This is the lower body of a tracked pool robot, 30,000 a year. It floods, in pool water up to 35 °C. Datum: x from the middle, y rearward, z up from the pool floor. Tracks start at x ±148.5.

- Side housings: 4.2 mm screws along x at (y, z) (-75, 42), (-75, 88), (28, 42), (95, 88), seats x ±135. Couplings, Ø16, pass at (61, 66.5).
- Motor unit: seats z 124 at (±131.5, 33), (±131.5, 122).
- Top frame: seats z 120 at (±70, -108), (±48, 161); its rim, 289 x 362 inside, laps the tub at z 103. The 120 N lift passes here.
- Underside, z 24: suction frame 168 x 62 at y -49, throat 150 x 49 at y -50.5; four drain flaps 28 x 56 at (±104.6, -52.7), (±104.6, 7.9).
- Drive spools, Ø34, along x at (78, 22), from x 96 outward; collar clips at y 53 and 101, z 32.
- Floats 100 x 30 x 20 at (±58, -133).
- Brush roller, Ø89, along x at (-144.5, 43.5), turns ahead of the front wall and under the flange.

Housings, motor unit and top frame all bolt to this piece, so I make it one ABS moulding with 2.5 mm walls. At 30,000 a year the tool with its side slides pays. The slides form the housing bosses, which stand out to x 135 and taper from 9.4 to 9.0 mm, so they locate the housings as well as hold them.

The walls lean 1° and end in a wide flange at z 103, on which the top frame shuts. That keeps the pump drawing through the slot and not through the seam.

The suction frame and flaps lie in recesses 3 mm deep, so the frame's flange and the flaps don't stand proud of the floor. The spools need room above floor level, so stepped pockets rise to z 40.5. Their lower shelf at z 32 takes the collars' clips.

The large flat area under the motor unit would drum. I sink it 5 mm and cross it with two diagonal and two lengthwise ribs. They are 1.7 mm thick, two thirds of the wall, to limit sink marks. Low fences hold the floats until the frame traps them.

The part in build123d (millimetres):

```python
"""Chassis tub."""

import math
from functools import cache
from build123d import *

WALL = 2.5
DRAFT = 1  # degrees, on walls
RIB_DRAFT = 0.6  # degrees, on bosses and bores
CORNER_R, ROOT_R = 1.2, 1  # in the inside corners of walls, and at the roots of bosses
PILOT = {2.9: 2.3, 3.5: 2.8, 4.2: 3.4}  # mouths of the cored holes for thread-forming screws
MODULE = 1.5
SPOOL_TEETH = 17
IDLER_TEETH = 18
PINION_TEETH = 18
SPOOL = (78, 22)
TAB_IN = 98
TAB_OUT = 103.8
NOTCH_Y, NOTCH_IN, NOTCH_SHELF, NOTCH_TOP = (47.6, 104.6), 95, 32, 40.5
CLIP_Y = (53, 101)
CLIP_T = 1.6


def centres(teeth, mate, module=MODULE):
    return module * (teeth + mate) / 2


def toward(a, angle, distance):
    return (a[0] + distance * math.cos(math.radians(angle)), a[1] + distance * math.sin(math.radians(angle)))


def mirrored(*spots):
    return [(side * x, y) for x, y in spots for side in (1, -1)]


FRONT_IDLER = toward(SPOOL, 138, centres(SPOOL_TEETH, IDLER_TEETH))
MOTOR = toward(FRONT_IDLER, 84.7, centres(IDLER_TEETH, PINION_TEETH))
FLOOR_Z, TUB_X, TUB_FRONT, TUB_REAR = 24, 122.7, -91.3, 151.4
TUB_BOW, TUB_CORNER, TUB_BILGE = 600, 26, 8
FACET, FACET_WAY, FACET_RISE = (109.5, 129.5), 38, 30  # the bevel under each stern corner: where it leaves the floor, and the degrees at which it faces and rises
FLANGE_Z = 103
RECESS = 3
SLOT_X, SLOT_Y = 86, (-80.6, -17.6)
THROAT_X = 73
THROAT_Y = (-73, -28)
THROAT_WALL = 2
DRAIN_X, DRAIN_W, DRAIN_L, DRAIN_R, DRAIN_Y = 104.6, 29.8, 57.5, 8, (-52.7, 7.9)
FLAP_TAB = 17
PLUG_D = 4
PLUG_PITCH = 14
PANEL_X, PANEL_FRONT, PANEL_CORNER_Y, PANEL_REAR, PANEL_DEEP = 85.5, 18.3, 128.5, 136, 5
PANEL_RIB_X, PANEL_RIB_W = 12.6, 1.7
PANEL_SLOTS, PANEL_PADS = [(32.5, 43, 9), (16.2, 130.5, 6.5)], [(82.5, 58), (82.5, 96)]
GATE_MARK, GATE_MARK_D = (0, -0.6), 10.6
BROW_VENTS, BROW_VENT = mirrored((119.5, -155)), (2.6, 6.6)
SIDE_SCREWS, SIDE_BOSS_END = [(-75, 42), (-75, 88), (28, 42), (95, 88)], 135
FRAME_SCREWS, FRAME_SEAT = mirrored((70, -108), (48, 161)), 120
FLOAT_X = (8, 108)
FLOAT_Y = (-148, -118)
BOX_TOP = 128
BOX_FLANGE_T = 4
EARS = mirrored((131.5, 33), (131.5, 122))
COUPLING_ROOM_D = 18.5
BODY_X, BROW_Y, BODY_REAR, BROW_DEPTH = 146, -183, 184, 22.5
UP = (Align.CENTER, Align.CENTER, Align.MIN)
CUT = Mode.SUBTRACT


def slope(degrees):
    return math.tan(math.radians(degrees))


def level(z):
    return Plane.XY.offset(z)


def pegs(spots, root, tip, d, mode=Mode.ADD, draft=RIB_DRAFT):
    """Round bosses or cored holes along z, d across at the tip and wider toward the root."""
    height = abs(tip - root)
    with Locations(*[Location((x, y, root), (0 if tip > root else 180, 0, 0)) for x, y in spots]):
        if draft:
            Cone(d / 2 + height * slope(draft), d / 2, height, align=UP, mode=mode)
        else:
            Cylinder(d / 2, height, align=UP, mode=mode)


def pilots(spots, mouth, end, screw):
    """Cored holes for thread-forming screws; they narrow from the mouth by the draft."""
    pegs(spots, mouth, end, PILOT[screw] - 2 * abs(end - mouth) * slope(RIB_DRAFT), CUT)
    pegs(spots, mouth, mouth + math.copysign(0.5, end - mouth), PILOT[screw] - 0.1, CUT, 45)


def blocks(boxes, root, tip, corner=0.0, mode=Mode.ADD, draft=DRAFT):
    """Pads, ribs or pockets along z. Each box (x0, x1, y0, y1) is their size at the root; they narrow toward the tip."""
    way = 1 if tip > root else -1
    with BuildSketch(Plane((0, 0, root), (1, 0, 0), (0, 0, way))) as plan:
        for x0, x1, y0, y1 in boxes:
            with Locations(((x0 + x1) / 2, way * (y0 + y1) / 2)):
                if corner:
                    RectangleRounded(abs(x1 - x0), abs(y1 - y0), corner)
                else:
                    Rectangle(abs(x1 - x0), abs(y1 - y0))
    extrude(plan.sketch, abs(tip - root), dir=(0, 0, way), taper=draft, mode=mode)


def about(spots, width, length):
    return [(x - width / 2, x + width / 2, y - length / 2, y + length / 2) for x, y in spots]


def both_sides(x0, x1, y0, y1):
    return [(x0, x1, y0, y1), (-x1, -x0, y0, y1)]


def blend(part, radius=ROOT_R):
    """Rounds the corners in which the last feature meets the part."""
    fillet(part.edges(Select.NEW), radius)


def outline(plane, points):
    """A closed outline; a third number rounds that corner."""
    with BuildSketch(plane) as sketch:
        with BuildLine():
            Polyline(*[point[:2] for point in points], close=True)
        make_face()
        for x, y, radius in [point for point in points if len(point) > 2]:
            fillet(sketch.vertices().sort_by_distance((x, y, 0))[0], radius)
    return sketch.sketch


def tapered(near, far, mode=Mode.ADD):
    loft([near.faces()[0], far.faces()[0]], ruled=True, mode=mode)


def skin_plan(z, half, front, rear, depth):
    """Straight sides between two half ellipses."""
    with BuildSketch(level(z)) as plan:
        with BuildLine():
            EllipticalCenterArc((0, front + depth), half, depth, start_angle=180, arc_size=180)
            Line((half, front + depth), (half, rear - depth))
            EllipticalCenterArc((0, rear - depth), half, depth, start_angle=0, arc_size=180)
            Line((-half, rear - depth), (-half, front + depth))
        make_face()
    return plan.sketch


def rebate_plan(z, inset):
    """The step inside the frame's rim, which shuts on the tub's flange so that the pump draws through the slot."""
    return skin_plan(z, BODY_X - 1.4 - inset, BROW_Y + 3.3 + inset, BODY_REAR - 1.4 - inset, BROW_DEPTH)


@cache
def tub_body(inset=0.0, bevelled=True):
    """The tub as one solid, or the room that lies inset inside it."""
    top = FLANGE_Z + (8 if inset else 1)
    out = (top - FLOOR_Z) * slope(DRAFT) - inset
    x, rear, bow = TUB_X + out, TUB_REAR + out, TUB_BOW + out
    corner_y = rear - bow + math.sqrt(bow**2 - x**2)
    with BuildPart() as body:
        with BuildSketch(Plane((0, 0, top), (1, 0, 0), (0, 0, -1))) as stern:
            with BuildLine():
                Polyline((x, -corner_y), (x, -70), (-x, -70), (-x, -corner_y))
                ThreePointArc((-x, -corner_y), (0, -rear), (x, -corner_y))
            make_face()
            fillet(stern.vertices().group_by(Axis.Y)[0], TUB_CORNER + out)
        extrude(amount=top - FLOOR_Z - inset, dir=(0, 0, -1), taper=DRAFT)
        fillet([e for e in body.edges().group_by(Axis.Z)[0] if e.center().Y > 75], TUB_BILGE - inset)
        if bevelled:
            for at, way in zip(mirrored(FACET), (FACET_WAY, 180 - FACET_WAY)):
                split(bisect_by=Plane((*at, FLOOR_Z), z_dir=(*toward((0, 0), way, -slope(FACET_RISE)), 1)).offset(inset))
        blocks([(-x, x, TUB_FRONT - out, 96)], top, FLOOR_Z + inset, 4 + out)
    return body.part


def panel_recess(root, tip, out, mode):
    x, corner_y = PANEL_X + out, PANEL_CORNER_Y + out
    with BuildSketch(level(root)) as plan:
        with BuildLine():
            Polyline((-x, corner_y), (-x, PANEL_FRONT - out), (x, PANEL_FRONT - out), (x, corner_y))
            ThreePointArc((x, corner_y), (0, PANEL_REAR + out), (-x, corner_y))
        make_face()
        fillet(plan.vertices(), 4 + out)
    extrude(plan.sketch, tip - root, dir=(0, 0, 1), taper=2 * DRAFT, mode=mode)


def spool_pockets(out, reach, mode):
    """The stepped pockets in which the spools lie, from NOTCH_IN to reach on both sides."""
    (y0, y1), y = NOTCH_Y, SPOOL[0]
    shelf, top, lean = NOTCH_SHELF + out, NOTCH_TOP + out, 0.4
    section = [(y0 - out - lean, FLOOR_Z - 4), (y0 - out, shelf), (y - 20 - out / 2, shelf), (y - 14 - out / 2, top), (y + 14 + out / 2, top), (y + 20 + out / 2, shelf), (y1 + out, shelf), (y1 + out + lean, FLOOR_Z - 4)]
    for side in (1, -1):
        with BuildPart(mode=Mode.PRIVATE) as pocket:
            extrude(outline(Plane.YZ, section), reach, dir=(side, 0, 0))
            x = NOTCH_IN - out
            extrude(outline(Plane.XZ, [(side * x, FLOOR_Z - 5), (side * (x + 0.5), top + 1), (-side, top + 1), (-side, FLOOR_Z - 5)]), 200, both=True, mode=CUT)
        add(pocket.part, mode=mode)


DRAINS = mirrored(*[(DRAIN_X, y) for y in DRAIN_Y])
DRAIN_WAYS = [1, 1, -1, -1]  # from each flap's fixed end toward its free end


@cache
def tub_room(inset):
    """The inside of the tub, over the recesses of its floor."""
    with BuildPart() as room:
        add(tub_body(inset))
        rim = inset - 0.5
        blocks([(-SLOT_X - rim - 0.4, SLOT_X + rim + 0.4, SLOT_Y[0] - rim, SLOT_Y[1] + rim)], FLOOR_Z, FLOOR_Z + RECESS + inset, 2 + rim, CUT, 2 * DRAFT)
        for drain in DRAINS:
            blocks(about([drain], DRAIN_W + 2 * rim, DRAIN_L + 2 * rim), FLOOR_Z, FLOOR_Z + RECESS + inset, DRAIN_R + rim, CUT, 2 * DRAFT)
        panel_recess(FLOOR_Z, FLOOR_Z + PANEL_DEEP + inset, inset, CUT)
        spool_pockets(inset, 135, CUT)
    return room.part


top = FLANGE_Z + WALL
with BuildPart() as tub:
    add(tub_body())
    tapered(rebate_plan(FLANGE_Z, 0.35), rebate_plan(top, 0.42))
    blend(tub, CORNER_R)
    for side in (1, -1):  # draft under the flange, for the side slides
        extrude(outline(Plane.XZ, [(side * 126, FLANGE_Z), (side * 150, FLANGE_Z + 0.4), (side * 150, FLANGE_Z - 1)]), 200, both=True, mode=CUT)
        with Locations(*[Location((side * 121, y, z), (0, side * 90, 0)) for y, z in SIDE_SCREWS]):  # bosses that locate the side housings
            Cone(4.7, 4.5, SIDE_BOSS_END - 121, align=UP)
        blend(tub)
    add(offset(tub_room(WALL + CORNER_R), CORNER_R, kind=Kind.ARC, mode=Mode.PRIVATE), mode=CUT)
    for side in (1, -1):
        with Locations(*[Location((side * SIDE_BOSS_END, y, z), (0, -side * 90, 0)) for y, z in SIDE_SCREWS]):
            Cone(PILOT[4.2] / 2, PILOT[4.2] / 2 - 0.12, 11.6, align=UP, mode=CUT)
            Cone(2.15, 1.65, 0.5, align=UP, mode=CUT)
        with Locations(Location((side * 118, *MOTOR), (0, side * 90, 0))):  # room for the coupling
            Cylinder(COUPLING_ROOM_D / 2, 10, align=UP, mode=CUT)
    spool_pockets(0, 135, CUT)
    fillet([e for e in tub.edges() if abs(e.center().Z - NOTCH_TOP) < 0.01 and NOTCH_IN < abs(e.center().X) < TUB_X - WALL and e.length > 20], CORNER_R)
    blocks([box for y, way in zip(CLIP_Y, (1, -1)) for box in both_sides(TAB_IN - 0.3, TAB_OUT + 0.3, y - CLIP_T / 2 - 0.1 - (way < 0), y + CLIP_T / 2 + 0.1 + (way > 0))], NOTCH_SHELF - 1, NOTCH_SHELF + WALL + 2, mode=CUT, draft=0)

    # suction slot and drain windows
    blocks([(-SLOT_X, SLOT_X, *SLOT_Y)], FLOOR_Z, FLOOR_Z + RECESS, 2, CUT)
    gap = THROAT_WALL + 0.2
    blocks([(-THROAT_X - gap, THROAT_X + gap, THROAT_Y[0] - gap, THROAT_Y[1] + gap)], FLOOR_Z, FLOOR_Z + 8, 1, CUT, 0)
    blocks(about(DRAINS, DRAIN_W, DRAIN_L), FLOOR_Z, FLOOR_Z + RECESS, DRAIN_R, CUT)
    blocks(about([(x, y + way * n) for (x, y), way in zip(DRAINS, DRAIN_WAYS) for n in (-0.5, 17)], DRAIN_W - 8, 15), FLOOR_Z, FLOOR_Z + 8, 5, CUT, 0)
    pegs([(x + n * PLUG_PITCH / 2, y - way * (DRAIN_L - FLAP_TAB) / 2) for (x, y), way in zip(DRAINS, DRAIN_WAYS) for n in (1, -1)], FLOOR_Z, FLOOR_Z + 8, PLUG_D + 0.1, CUT, 0)

    # oval vents through the flange near its front corners, with raised rims on its underside
    width, length = BROW_VENT
    blocks(about(BROW_VENTS, width + 2.4, length + 2.4), FLANGE_Z + 0.5, FLANGE_Z - 1, width / 2 + 1.1)
    blocks(about(BROW_VENTS, width, length), FLANGE_Z - 1.5, top + 0.5, width / 2 - 0.1, CUT)

    # ribbed panel under the motor unit
    with BuildPart(mode=CUT) as recess:
        panel_recess(FLOOR_Z, FLOOR_Z + PANEL_DEEP, 0, Mode.ADD)
        fillet(recess.edges().group_by(Axis.Z)[-1], ROOT_R)
    run, middle = PANEL_CORNER_Y - PANEL_FRONT - 2, (PANEL_CORNER_Y + PANEL_FRONT) / 2
    with BuildSketch(Plane((0, 0, FLOOR_Z + PANEL_DEEP + 0.5), (1, 0, 0), (0, 0, -1))):
        with Locations((0, -middle)):
            Rectangle(math.hypot(2 * PANEL_X, run), PANEL_RIB_W, rotation=math.degrees(math.atan2(run, 2 * PANEL_X - 2)))
    diagonal = extrude(amount=PANEL_DEEP + 0.5, taper=2 * DRAFT)
    mirror(diagonal, Plane.YZ)
    blocks(both_sides(PANEL_RIB_X - PANEL_RIB_W / 2, PANEL_RIB_X + PANEL_RIB_W / 2, PANEL_FRONT - 1, PANEL_REAR + 1), FLOOR_Z + PANEL_DEEP + 0.5, FLOOR_Z, draft=2 * DRAFT)
    blocks(about(mirrored(*PANEL_PADS), 7, 6), FLOOR_Z + PANEL_DEEP + 0.5, FLOOR_Z + PANEL_DEEP - 0.8)
    blocks([box for x, y, length in PANEL_SLOTS for box in about(mirrored((x, y)), 2.2, length)], FLOOR_Z + PANEL_DEEP - 0.5, FLOOR_Z + 9, 1, CUT, 0)
    with BuildSketch(level(FLOOR_Z)):
        with Locations(GATE_MARK):
            Circle(GATE_MARK_D / 2)
            Circle(GATE_MARK_D / 2 - 1, mode=CUT)
    extrude(amount=0.5, mode=CUT)

    # bosses for the motor unit and the top frame, and fences for the floats
    for spots, seat in ((EARS, BOX_TOP - BOX_FLANGE_T), (FRAME_SCREWS, FRAME_SEAT)):
        pegs(spots, top - 0.5, seat, 8.4)
        blend(tub)
        pilots(spots, seat, top, 4.2)
    (x0, x1), (y0, y1) = FLOAT_X, FLOAT_Y
    blocks([*both_sides(x0 + 15, x1 - 15, y0 - 1.7, y0 - 0.1), *both_sides(x0 + 8, x0 + 48, y1 + 0.1, y1 + 1.7), *both_sides(x0 - 1.7, x0 - 0.1, y0 + 5, y1 - 5), *both_sides(x1 + 0.1, x1 + 1.7, y0 + 5, y1 - 5)], top - 0.5, top + 5)

result = tub.part
```
